- Rotor shaft of a motor spindle for internal grinding, 60,000 rpm. Its first bending resonance must lie above that.
- Datum: front face of the front bearings; x to the rear.
- Front bearings: bore 25 mm, x 0 to 18, held by an M25 × 1.5 nut in front.
- Motor rotor: bore 28 mm, x 66 to 116, pressed on from the rear, 0.6 N·m.
- Rear bearings: bore 17 mm, x 141 to 161, then an M17 × 1 nut 10 mm wide. A spring loads them with 170 N.
- Tool holder: shoulder 23 mm across at x −30, pilot 12.99 mm across and 11 long, then an M12 thread ending 26 mm deep.
- Grinding force 100 N across the axis at x −96.
- Tools are changed by hand with a spanner on the shaft.
- Oil mist. 20 a year.

Stress hardly matters here: 100 N at the wheel bends the front thread's root with about 8 MPa. Resonance and run-out decide, so the shaft is as thick as the bearings and rotor allow, and only 203 mm long.

From the front bearings it steps up to 31 mm, which is their shoulder and the rotor's stop. The rotor seat is 28.04 mm, a 0.04 mm press fit. Behind it come 27, 22 and 17 mm, each smaller, so rotor and rear bearings slide on from the tail. The bearing seats are 0.006 mm over their nominal bores.

The nose is bored 13 mm for the pilot and threaded M12 behind it. Two flats, 21 mm apart, take the spanner and still leave 4 mm of wall over the pilot's bore.

42CrMo4 is turned, the seats are induction hardened and ground between centres so that they share one axis, and the shaft is balanced. For this the tail has a 60° centre hole 6.7 mm across, and the mouth of the pilot's bore a 60° chamfer 14 mm across, cut in one setting with the bore. A plain tail would give the grinder's centre no seat, and a sharp-edged bore only a line. The chamfer takes 0.9 mm of the pilot's 11 mm of guidance.

CAD program (build123d, mm):

```python
"""Wheel shaft. Its x = 0 lies 30 mm behind the brief's datum, the front face of the front bearings."""

from build123d import *

X, Y, Z = Vector(1, 0, 0), Vector(0, 1, 0), Vector(0, 0, 1)
ADD, CUT = Mode.ADD, Mode.SUBTRACT


def both(half, middle=0):
    return (middle - half, middle + half)


NOSE_BEARING, NOSE_BEARINGS_X = (25, 42, 9), (-30, -21)  # 71905
WHEEL_BEARING, WHEEL_BEARINGS_X = (17, 35, 10), (111, 121)  # 7003, at the rear
CORE_X = (36, 86)
ROTOR_D = (45.4, 28)
SHAFT_NOSE = -60
SHAFT_TAIL, NOSE_SEAT_D, WHEEL_SEAT_D = WHEEL_BEARINGS_X[1] + 22, NOSE_BEARING[0] + 0.006, WHEEL_BEARING[0] + 0.006  # seats k5
NOSE_NUT_X = -45
NOSE_D = 23
NOSE_FLATS, NOSE_FLATS_X = 21, (SHAFT_NOSE + 3, NOSE_NUT_X - 2)  # a spanner holds the shaft for quill and nuts; the nose nut is set with thread locker
SHAFT_THREADS = {(25, 1.5): (NOSE_NUT_X, NOSE_BEARINGS_X[0] - 2), (17, 1): (SHAFT_TAIL, WHEEL_BEARINGS_X[1] + WHEEL_BEARING[2] - 1)}  # each from its free end
QUILL_PILOT, QUILL_SCREW, QUILL_THREAD = 13, 12, (SHAFT_NOSE + 26, SHAFT_NOSE + 14)
NOSE_CENTRE, TAIL_CENTRE, TAIL_DRILL = 14, 6.7, (3.15, 7)  # centres of 60 degrees, for grinding: across their mouths; the tail's drill: across, deep


def outline(points):
    """A sketch through the corners (u, v) or (u, v, radius)."""
    area = sum(a[0] * b[1] - b[0] * a[1] for a, b in zip(points, [*points[1:], points[0]]))
    with BuildSketch() as sketch:
        Polygon(*[p[:2] for p in (points if area > 0 else points[::-1])], align=None)
        for u, v, *radius in points:
            if radius and radius[0]:
                fillet(sketch.vertices().sort_by_distance((u, v, 0))[0], radius[0])
    return sketch.sketch


def prism(shape, axis, span, mode=ADD):
    """Extrudes corners or a sketch over a span of an axis; (u, v) are (y, z) on X, (x, z) on Y and (x, y) on Z."""
    plane = Plane.YZ if axis is X else Plane.XZ if axis is Y else Plane.XY
    sketch = outline(shape) if isinstance(shape, list) else shape
    extrude(Pos(axis * min(span)) * plane.location * sketch, amount=abs(span[1] - span[0]), dir=axis, mode=mode)


def block(xs, ys, zs, mode=ADD, r=0, axis=Z):
    """A block between these limits; its edges along the axis have radius r."""
    us, vs, span = (ys, zs, xs) if axis is X else (xs, zs, ys) if axis is Y else (xs, ys, zs)
    prism(oblong(us, vs, r), axis, span, mode)


def oblong(us, vs, r=0):
    return [(us[0], vs[0], r), (us[1], vs[0], r), (us[1], vs[1], r), (us[0], vs[1], r)]


def turn(profile, axis=Z, mode=ADD, at=(0, 0, 0)):
    """Revolves the corners (place along the axis, radius[, fillet]) about the axis through at."""
    plane = Plane(at, x_dir=axis, z_dir=Y if axis is Z else Z)
    revolve(plane.location * outline(profile), Axis(at, axis), mode=mode)


def steps(start, *lands, hole=0, edge=0):
    """A turned profile from start: each land is (diameter, where it ends); edge chamfers both ends."""
    points, place = [], start
    for d, end in lands:
        points, place = [*points, (place, d / 2), (end, d / 2)], end
    if edge:
        first, last = points[0][1], points[-1][1]
        points = [(start, first - edge), (start + edge, first), *points[1:-1], (place - edge, last), (place, last - edge)]
    return [(start, hole / 2), *points, (place, hole / 2)]


((nose, _), (_, first)), ((tail, _), (_, last)) = SHAFT_THREADS.items()
with BuildPart() as shaft:
    turn(steps(SHAFT_NOSE, (NOSE_D, NOSE_NUT_X), (nose, first), (NOSE_SEAT_D, NOSE_BEARINGS_X[1] + NOSE_BEARING[2]), (31, CORE_X[0]), (ROTOR_D[1] + 0.04, CORE_X[1]),
               (27, WHEEL_BEARINGS_X[0] - 2), (22, WHEEL_BEARINGS_X[0]), (WHEEL_SEAT_D, last), (tail, SHAFT_TAIL), edge=0.7), X)
    turn(steps(SHAFT_NOSE, (QUILL_PILOT, SHAFT_NOSE + 12), (QUILL_SCREW, QUILL_THREAD[0] + 3), (10.2, QUILL_THREAD[0] + 7)), X, CUT)
    for x, d, way in ((SHAFT_NOSE, NOSE_CENTRE, 1), (SHAFT_TAIL, TAIL_CENTRE, -1)):
        turn([(x, 0), (x, d / 2), (x + way * d / 2 * 3 ** 0.5, 0)], X, CUT)
    turn(steps(SHAFT_TAIL - TAIL_DRILL[1], (TAIL_DRILL[0], SHAFT_TAIL)), X, CUT)
    for side in (-1, 1):
        block(NOSE_FLATS_X, both(NOSE_D), (side * NOSE_FLATS / 2, side * NOSE_D), CUT)

result = shaft.part
```
